In a robot vacuum's roller drive the motor sits too far from the roller for two gears to meet, and this one bridges the gap. It turns on a fixed, greased 2 mm steel pin at about 840 rpm. An acetal pinion of 12 teeth drives it from 15.6 mm away, and it drives an acetal gear of 28 teeth at 20.4 mm. Both have module 0.6, 20° and profile shift +0.3, with faces 4.5 mm wide on the pinion and 4 mm on the gear. The gear case leaves 4.3 mm along the pin, between a 5 mm boss round the pin and a 2.4 mm peg in the cover that stands 9.8 mm off the axis. The roller takes 0.05 N m, and 0.2 when it jams. One goes into each of 100,000 robots a year.

Both distances call for 40 teeth: 0.6 × (40 + 12) / 2 = 15.6, and 0.6 × (40 + 28) / 2 = 20.4. A shift of −0.3 matches both neighbours.

A jam puts 0.2 / 0.0084 = 24 N on a tooth. The shift leaves the tooth 1.03 mm thick at its root, and a load at the tip acts 1.22 mm above that: 6 × 24 × 1.22 / (4 × 1.03²) = 41 MPa, if one tooth takes it all. Each tooth is bent both ways in every turn, but at a quarter of that load, or 10 MPa, in normal running. PA6 stands that well. Moist, it yields at about 45 MPa, so a jam leaves little to spare. It meshes with acetal on both sides.

The bore is 2.1 mm, so it runs directly on the greased pin without a bush. The 4 mm thickness leaves 0.3 mm of end play.

A recess 1.8 mm deep on the cover's side evens out the wall. It stops at a radius of 8.6 mm, because the cover's peg bears on the full rim from there outward. The mould pulls straight and is gated at the hub, which keeps the flow even toward all teeth.

CAD program (CadQuery, mm):

```python
"""Idler gear."""

import math
import cadquery as cq

MODULE = 0.6
IDLER = 40
SHIFT = 0.3
BACKLASH = 0.1
FACE = 4
GEAR_PIN = 2


def tan(angle):
    return math.tan(math.radians(angle))


def polar(r, angle):
    return r * math.cos(math.radians(angle)), r * math.sin(math.radians(angle))


def teeth(count, shift):
    """Involute teeth of 20 degrees; one tooth points along +x."""
    pitch = MODULE * count / 2
    base, tip, root = pitch * math.cos(math.radians(20)), pitch + MODULE * (0.95 + shift), pitch - MODULE * (1.25 - shift)

    def half(r):
        roll = math.acos(min(base / r, 1))
        width = MODULE * (math.pi / 2 + 2 * shift * tan(20)) - BACKLASH / 2
        return math.degrees(width / 2 / pitch + tan(20) - math.radians(20) - math.tan(roll) + roll)

    flank = (base + tip) / 2
    profile = cq.Workplane("XY").moveTo(*polar(root, half(root) - 360 / count))
    for middle in (360 * k / count for k in range(count)):
        profile = (
            profile.lineTo(*polar(root, middle - half(root)))
            .lineTo(*polar(base, middle - half(base)))
            .threePointArc(polar(flank, middle - half(flank)), polar(tip, middle - half(tip)))
            .lineTo(*polar(tip, middle + half(tip)))
            .threePointArc(polar(flank, middle + half(flank)), polar(base, middle + half(base)))
            .lineTo(*polar(root, middle + half(root)))
        )
    return profile.close()


groove = (
    cq.Workplane("XZ")
    .polyline([(2.8, FACE), (3, FACE - 1.8), (8.4, FACE - 1.8), (8.6, FACE)])
    .close()
    .revolve(360, (0, 0, 0), (0, 1, 0))
)

gear = (
    teeth(IDLER, -SHIFT)
    .extrude(FACE)
    .faces(">Z")
    .workplane(origin=(0, 0, FACE))
    .hole(GEAR_PIN + 0.1)
    .cut(groove)
)

result = gear
```
